The hub of a robot's link arm has a round opening, 208 mm across, through which fitters reach the screws of the shoulder joint. It needs a lid. Round the opening runs a flat machined rim, 244 mm in outside diameter, with six M5 threads evenly spaced on a 226 mm circle. The lid faces the operator and is painted like the arm. It keeps dust and glue out, and someone may push on its middle with a hand, say 500 N. It comes off only for repairs. The rim moves with the arm, so weight counts a little. 100 a year.

A flat disc does the job, since the rim is flat. I give it the rim's 244 mm, so it laps the opening by 18 mm all round and no step shows.

6061 aluminium, 5 mm thick, is light and stiff enough: a hand's 500 N in the middle of the 208 mm span makes about 25 MPa and bends the disc by a third of a millimetre. Steel of that thickness would weigh almost three times as much on a moving arm.

Six 5.5 mm holes on the 226 mm circle take the M5 screws, 9 mm from the edge. Outline and holes are cut in one go by laser, with no tool to pay for at 100 a year.

The part in CadQuery (millimetres):

```python
"""Shoulder cover."""

import cadquery as cq

CLEAR = {3: 3.4, 4: 4.5, 5: 5.5, 6: 6.6, 8: 9, 10: 11, 12: 13.5, 20: 22}  # ISO 273 medium
COVER_LAP, COVER_T, COVER_SCREWS = 18, 5, 6


def hub_cover(opening):
    return (
        cq.Workplane("XY")
        .circle(opening / 2 + COVER_LAP)
        .polarArray((opening + COVER_LAP) / 2, 0, 360, COVER_SCREWS)
        .circle(CLEAR[5] / 2)
        .extrude(COVER_T)
    )


result = hub_cover(208)
```
